- This arm carries one steered wheel of a rover, 300 from the rocker's pivot.
- Datum: y outward from the pivot, the arm's mid-height, and its outer face.
- Inner face: bolted to the rocker with M4 threads at y = 60 and 170. Keep clear of y below 45.
- Outer face: a steering plate, 32 wide and 10 thick, centred on y = 300. Its edge is to be let in 2 deep; its M5 threads are at y = 292 and 308.
- A position switch, M5 x 0.5, stands upright at y = 300, 6 behind the outer face.
- M4 cable fixings: on the outer face at y = 252, on top at y = 270.
- Worst load: 133 N upward at the wheel, 16 outboard of the outer face, with 94 N of pull at the ground, 276 below, along or across the arm.
- One part should serve all four corners. Eight a year.

A straight arm with all its features in line can be sawn from 10 x 20 mm 6061 flat bar, 266 mm long, then slotted and drilled in a jig.

The weakest place is the upright cable hole at 270 mm. It leaves 6 mm of the thickness, and 94 x 0.276 + 133 x 0.030 = 30 N m gives 75 MPa there. Pull across the arm, with the wheel's load 21 mm beside its middle, twists the full section with 29 N m, about 59 MPa. Both suit 6061.

The slot for the steering plate is 2 mm deep and 10.12 mm wide, so a 10 mm plate always reaches its floor. The switch's thread runs through the middle of the 8 mm left behind the slot, between the two M5 holes.

Everything is symmetrical about mid-height and the upright holes go right through, so the beam serves either way up at all four corners. Of the twelve M4 clearance holes, the two end ones are used here.

The part in OpenSCAD (millimetres):

```openscad
// Rocker beam. y is measured from the pivot; z = 0 is the outer face. It serves either way up.

$fn = 96;
eps = 0.01;

WHEELBASE = 600;
CLEAR_4 = 4.5;
CLEAR_5 = 5.5;
STEER_PLATE_W = 32;
STEER_PLATE_T = 10;
// how far the plate is let into its beam, and its room in that slot
TONGUE = 2;
TONGUE_PLAY = 0.12;
ZERO_D = 5;
BEAM_T = 10;
BEAM_H = 20;
BEAM_START = 50;
BEAM_END = WHEELBASE / 2 + STEER_PLATE_W / 2;
LEAD_CLAMP_Y = 252;
BEAM_GRIP_Y = 270;
ROW_START = 60;
ROW_PITCH = 10;
ROW_HOLES = 12;
STEER_SCREW_Y = 8;

// Rotations that turn +z to the normal of a face
UP = [0, 0, 0];
RIGHT = [0, 90, 0];

BEAM_HOLES = [for (i = [0 : ROW_HOLES - 1]) [0, ROW_START + i * ROW_PITCH, 0]];
BEAM_END_HOLES = [for (s = [-1, 1]) [0, WHEELBASE / 2 + s * STEER_SCREW_Y, 0]];
ZERO_SEAT = [[BEAM_H / 2, WHEELBASE / 2, -(BEAM_T + TONGUE) / 2]];
LEAD_CLAMP_SEAT = [[0, LEAD_CLAMP_Y, 0]];
BEAM_GRIP_SEAT = [[BEAM_H / 2, BEAM_GRIP_Y, -BEAM_T / 2]];
BEAM_SLOT_W = STEER_PLATE_T + TONGUE_PLAY;

// Holes right through the beam, from points on a face
module drill(points, normal, d, depth) {
    for (p = points)
        translate(p)
            rotate(normal)
                translate([0, 0, -depth - eps])
                    cylinder(d = d, h = depth + 2 * eps);
}

// Slot along y, with STEER_PLATE_W between the centres of its ends
module plate_slot() {
    translate([0, WHEELBASE / 2, -TONGUE])
        linear_extrude(TONGUE + eps)
            hull()
                for (s = [-1, 1])
                    translate([0, s * STEER_PLATE_W / 2])
                        circle(d = BEAM_SLOT_W);
}

module beam() {
    difference() {
        translate([-BEAM_H / 2, BEAM_START, -BEAM_T])
            cube([BEAM_H, BEAM_END - BEAM_START, BEAM_T]);
        plate_slot();
        drill(BEAM_HOLES, UP, CLEAR_4, BEAM_T);
        drill(BEAM_END_HOLES, UP, CLEAR_5, BEAM_T);
        drill(LEAD_CLAMP_SEAT, UP, 4, BEAM_T);
        drill(BEAM_GRIP_SEAT, RIGHT, 4, BEAM_H);
        drill(ZERO_SEAT, RIGHT, ZERO_D, BEAM_H);
    }
}

beam();
```
